For a 2.5-inch racing quadcopter we need 10,000 a year of the propeller that turns anticlockwise seen from above, at up to 40,000 rpm, to give about 2 N of thrust and still pull at 25 m/s. It sits on a flat motor face, centred by a 1.495 mm shaft that stands 4 mm proud, and is driven by two M2 screws 5 mm apart whose threads in the motor are 3 mm deep. The class allows 63.5 mm of diameter; the arm lies 12 mm below the seat, the cage's roof 11 mm above it, and pilots break propellers often, so it must be cheap and tough.

Cheap, tough and twisted points to injection moulding in polycarbonate. I use the full 63.5 mm and three blades. At 25 mm radius a blade rises 2.7 mm over 6.9 mm, a pitch of about 61 mm; at 40,000 rpm that is 41 m/s, so it still bites at 25.

The blades thin from 1.8 mm at the root to 1.2 mm near the tip, and both edges end in a 0.7 mm land. The melt can fill that, and the mould parts along it. Thinner blades would have less drag. In plan the blades don't overlap, so the tool can open straight past them.

The hub is 9.6 mm across and 5.5 mm high, with straight sides, and the blades stay within its height. Half a degree of draft all the way down to the seat would be wrong under the blades: there the lower half of the tool forms the hub, and would catch by about 0.03 mm a side. Narrowing both up and down from one level doesn't cure that, because the parting line climbs round the hub with the blades, from about 1 mm above the seat at a trailing edge to 4 mm at a leading edge; one half or the other would still catch by about 0.01 mm. A straight wall catches neither. Polycarbonate shrinks by some 0.6%, which draws the wall about 0.03 mm off the steel as it cools, and I have both halves polished along the draw there. The hub's 1.55 mm bore centres on the shaft, and the screws pass through 2.2 mm holes. Each blade weighs about 0.3 g and pulls on its root with some 80 N, or about 8 MPa; a 0.5 mm fillet eases the corner there.

CAD program (FreeCAD, mm):

```python
"""Propeller CCW."""

import FreeCAD as App
import Part
from FreeCAD import Vector

M2_CLEAR = 2.2
PROP_SCREWS = 5
HUB_D, HUB_H, HUB_BORE, BLADES = 9.6, 5.5, 1.55, 3
BLADE = [((2, 3.4, 4.0), (2, -2.6, 1.2), 1.8),
         ((8, 4.5, 4.9), (8, -4.2, 0.8), 1.5),
         ((13, 4.9, 5.1), (13, -4.3, 0.8), 1.4),
         ((19, 4.5, 4.9), (19, -4.0, 1.3), 1.3),
         ((25, 3.5, 4.3), (25, -3.4, 1.6), 1.3),
         ((29, 2.3, 3.7), (29.5, -3.1, 1.8), 1.2),
         ((30.7, 0.6, 3.1), (31.6, -2.9, 1.9), 1.2)]
LAND_T, CREST, CAMBER, ROOT_R = 0.7, 0.4, 0.04, 0.5  # blades and edges are thick enough for the melt to fill them


def mean_line(lead, trail):
    """Leading edge, crest and trailing edge of a cambered blade section."""
    lead, trail = Vector(*lead), Vector(*trail)
    return lead, lead + (trail - lead) * CREST + Vector(0, 0, CAMBER * (trail - lead).Length), trail


def spline(points):
    curve = Part.BSplineCurve()
    curve.interpolate(points)
    return curve.toShape()


def blade_section(lead, trail, thickness):
    """An aerofoil with a land on both edges, for the mould to part on."""
    line, up = mean_line(lead, trail), Vector(0, 0, 0.5)
    heights = (LAND_T, thickness, LAND_T)
    upper = [point + up * height for point, height in zip(line, heights)]
    lower = [point - up * height for point, height in zip(line, heights)]
    return Part.Wire([
        spline(upper),
        Part.LineSegment(upper[-1], lower[-1]).toShape(),
        spline(lower[::-1]),
        Part.LineSegment(lower[0], upper[0]).toShape(),
    ])


# solid, not ruled, not closed, up to degree 8
blade = Part.makeLoft([blade_section(*row) for row in BLADE], True, False, False, 8)
blades = [blade.rotated(Vector(0, 0, 0), Vector(0, 0, 1), i * 360 / BLADES) for i in range(BLADES)]

# straight: the parting line climbs round the hub, and a taper would catch one half of the tool
hub = Part.makeCylinder(HUB_D / 2, HUB_H)
propeller = hub.fuse(blades)

# the blade roots are the only edges that lie wholly within this box
root_box = App.BoundBox(-HUB_D, -HUB_D, 0.1, HUB_D, HUB_D, HUB_H - 0.1)
roots = [edge for edge in propeller.Edges if root_box.isInside(edge.BoundBox)]
propeller = propeller.makeFillet(ROOT_R, roots)

holes = [Part.makeCylinder(HUB_BORE / 2, HUB_H)]
for x in (-PROP_SCREWS / 2, PROP_SCREWS / 2):
    holes.append(Part.makeCylinder(M2_CLEAR / 2, HUB_H, Vector(x, 0, 0)))
propeller = propeller.cut(holes)

result = propeller
Part.show(result)
```
